One end of a worm's bore in an aluminium gear case is open, and whatever shuts it must also take the worm's thrust. At the wrist's peak of 700 N m, on a wheel of 60.2 mm pitch radius, that is 11.6 kN outwards.

The case's end face is 64 mm square, with four M5 threads at ±25.5 mm from the bore's axis both ways. The bore is 47 mm. The taper bearing's cup, 47 mm across, has its back 9 mm inside the face. Shims of 37 mm bore go behind it, nominally 0.5 mm thick, and they set the bearings' play. The worm's end turns level with the cup's back. The case holds grease, and the robot works in rain. 25 a year.

The thrust arrives on a ring about 42 mm across and leaves by screws 72 mm apart on the diagonal, so the plate bends between them. At 6 mm thick I estimate 11,600 N × 15 mm over a 148 mm circumference: about 200 MPa. Aluminium would bear that with little to spare, but give three times as much, which would open the worm's play. I mill it from 42CrMo4.

The plate covers the 64 mm face, with 5.5 mm holes. It sits on liquid gasket, which keeps the grease in and the rain out, since the spigot is loose in the bore. Its spigot is 46.94 mm across and 8.5 long, which leaves the 0.5 mm for shims. A recess 37 mm across and 4 deep keeps it off the turning worm, so it presses on the cup alone. Each screw takes 2.9 kN.

The spigot has no lead-in chamfer, only a tumbled edge, so it has to be started squarely.

CAD program (CadQuery, mm):

```python
"""Wrist cap."""

import cadquery as cq

TAPERS = {30204: (20, 47, 15.25, 14, 12)}  # ISO 355: bore, outside, and the widths of the whole, the cone and the cup
SMALL = dict(side=32, bolt=25.5, screw=5, ends=TAPERS[30204])
SPIGOT = 9
SHIM_T = 0.5
CLEAR = {3: 3.4, 4: 4.5, 5: 5.5, 6: 6.6, 8: 9, 10: 11, 12: 13.5, 20: 20.5, 32: 32.5}

size = SMALL

r = size["ends"][1] / 2 - 0.03
piece = (
    cq.Workplane("XY")
    .box(2 * size["side"], 2 * size["side"], 6, centered=(True, True, False))
    .edges("|Z")
    .fillet(7)
    .faces(">Z")
    .workplane(origin=(0, 0, 0))
    .rarray(2 * size["bolt"], 2 * size["bolt"], 2, 2)
    .hole(CLEAR[size["screw"]])
    .faces("<Z")
    .workplane(origin=(0, 0, 0))
    .circle(r)
    .extrude(SPIGOT - SHIM_T)
    .faces("<Z")
    .workplane(origin=(0, 0, 0))
    .hole(size["ends"][1] - 10, 4)
)

result = piece
```
